Background: the lid of a quadcopter's body, which also carries the battery. It comes off for every repair inside. Datum: frame centre, x toward the tail.

- It rests on six M3 standoffs at (−32, ±6.5), (22, ±14) and (65, ±9), screwed from above.
- The battery, 59.5 × 29 × 21.5 mm and 65 g, lies lengthwise on top, centred at x = 2.5, on a 2 mm pad. Its soft case mustn't meet screw heads. A strap 20 mm wide and 1.2 mm thick holds it.
- Two camera side plates, 2 mm thick, centred on y = ±11, push tabs up through the lid from x = −29 to −24.5. The lid clamps them. Ahead of x = −40.1 they rise above it.
- Rotors 89 mm across turn just below, with axes at (±49, ±63).
- Two printed antenna tubes behind the rear standoffs rise past the lid, leaning back and outward. Level with its underside they are 8.3 mm thick, with axes at (72.9, ±4.5).
- As light as possible; 100 a year.

Six screws and no wiring make this a lid that lifts straight off. It is routed from 2 mm phenolic laminate, about 110 mm long, and ends at x = −40, just short of the camera plates.

The outline is 24 mm wide over much of its length and swells to 37 mm round the standoffs at y = ±14. Even there it stays clear of the rotor discs.

The screws are countersunk, so nothing stands up under the battery. A 6.8 mm countersink is 1.8 mm deep and leaves only 0.2 mm of straight hole, so the screws must be tightened with care.

The strap goes round the plate's edges. There are also three pairs of 3 mm slots; only the middle pair, 21 mm long, would pass the 20 mm strap.

The camera plates' tabs pass through slots of 4.6 × 2.1 mm. Round reliefs in the long sides leave the ends flat, to bear fore and aft. Two windows near the tail save mass.

The tail is notched to pass the antenna tubes. With corners at (67.5, ±4.5) and (71, ±9) its lower edge would come within 0.01 mm of them, and printed tubes would foul it. The corners are therefore at (67.2, ±4.7) and (70.7, ±9.2), which gives a gap of 0.35 mm; that still leaves 0.6 mm of flat face between the rear countersinks and the edge's 0.4 mm chamfer, about as much as they have on their outer side.

CAD program (CadQuery, mm):

```python
"""Top plate."""

import math
import cadquery as cq

PLATE_T = 2
STANDOFF_L = 20
EDGE_BREAK = 0.4
M2_CLEAR = 2.2
M3_CLEAR = 3.2
M3_SINK = 6.8  # countersink for ISO 10642 M3
TAB_PLAY = 0.05  # a side, along and across the camera plates' tabs
DOGBONE_R = 0.8  # relief in the corners of tabs and slots
FRONT_POST = (-32, 6.5)
MIDDLE_POST = (22, 14)
REAR_POST = (65, 9)
POSTS = [(x, side * y) for x, y in (FRONT_POST, MIDDLE_POST, REAR_POST) for side in (-1, 1)]
TOP_HALF = [(-34, 0, 1.5), (-40, 6, 1), (-40, 14.5, 1.5), (-23, 14.5, 1.5), (-20.5, 12, 1.5), (-8, 12, 1.5), (-4.5, 14.5, 2), (-1, 12, 1.5), (14.5, 12, 2),
            (19, 18.5, 3), (25, 18.5, 3), (29.5, 12, 2), (58, 12, 10), (66.5, 14, 4), (70.7, 9.2, 3.5), (67.2, 4.7, 3), (58, 0, 1.5)]  # the edge from (70.7, 9.2) to (67.2, 4.7) clears an antenna tube by 0.35
TOP_SLOTS = [(-21.5, -8), (-5.5, 15.5), (27, 46)]  # in pairs, from and to in x; only the middle pair would pass the strap
TOP_SLOT_Y = 7.5
TOP_SLOT_W = 3
TOP_WINDOW = [(48.5, 5.5, 1), (53, 1.5, 1), (60.5, 6, 1), (56, 9.5, 1)]
TIE_HOLES = [(20, -7.5), (20, 7.5), (-26, 0)]
UPPER_TAB = (-29, -24.5)


def outline(corners):
    """A closed wire through corners (x, y, radius), each rounded by its radius."""
    points, arcs = [cq.Vector(x, y, 0) for x, y, _ in corners], []
    for k, (p, corner) in enumerate(zip(points, corners)):
        a, b = (points[k - 1] - p).normalized(), (points[(k + 1) % len(points)] - p).normalized()
        half, r = a.getAngle(b) / 2, corner[2]
        reach = r / math.tan(half)
        arcs.append((p + a * reach, p + (a + b).normalized() * (r * (1 / math.sin(half) - 1)), p + b * reach))
    last = arcs[-1][2]
    wire = cq.Workplane("XY").moveTo(last.x, last.y)
    for start, middle, end in arcs:
        wire = wire.lineTo(start.x, start.y).threePointArc((middle.x, middle.y), (end.x, end.y))
    return wire.close()


def flipped(corners):
    return [(x, -y, r) for x, y, r in reversed(corners)]


def both_halves(half):
    return half + flipped([c for c in half if c[1]])


def tab_slot(x0, x1):
    """A slot for a camera plate's tab, centred on the origin, with reliefs in its corners. They are T-bones: the face that bears fore and aft stays whole."""
    x, y = (x1 - x0) / 2 + TAB_PLAY, PLATE_T / 2 + TAB_PLAY
    r = DOGBONE_R
    return (
        cq.Workplane("XY")
        .moveTo(-x, -y)
        .threePointArc((-x + r, -y - r), (-x + 2 * r, -y))
        .lineTo(x - 2 * r, -y)
        .threePointArc((x - r, -y - r), (x, -y))
        .lineTo(x, y)
        .threePointArc((x - r, y + r), (x - 2 * r, y))
        .lineTo(-x + 2 * r, y)
        .threePointArc((-x + r, y + r), (-x, y))
        .close()
        .extrude(PLATE_T)
    )


plate = outline(both_halves(TOP_HALF)).extrude(PLATE_T).faces(">Z").edges().chamfer(EDGE_BREAK)

for x0, x1 in TOP_SLOTS:
    slots = (
        cq.Workplane("XY")
        .pushPoints([((x0 + x1) / 2, side * TOP_SLOT_Y) for side in (-1, 1)])
        .rect(x1 - x0, TOP_SLOT_W)
        .extrude(PLATE_T)
        .edges("|Z")
        .fillet(1)
    )
    plate = plate.cut(slots)

for window in (TOP_WINDOW, flipped(TOP_WINDOW)):
    plate = plate.cut(outline(window).extrude(PLATE_T))

for side in (-1, 1):
    plate = plate.cut(tab_slot(*UPPER_TAB).translate((sum(UPPER_TAB) / 2, side * (STANDOFF_L + PLATE_T) / 2, 0)))

plate = plate.faces(">Z").workplane(origin=(0, 0, PLATE_T)).pushPoints(TIE_HOLES).hole(M2_CLEAR)
plate = plate.faces(">Z").workplane(origin=(0, 0, PLATE_T)).pushPoints(POSTS).cskHole(M3_CLEAR, M3_SINK, 90)

result = plate
```
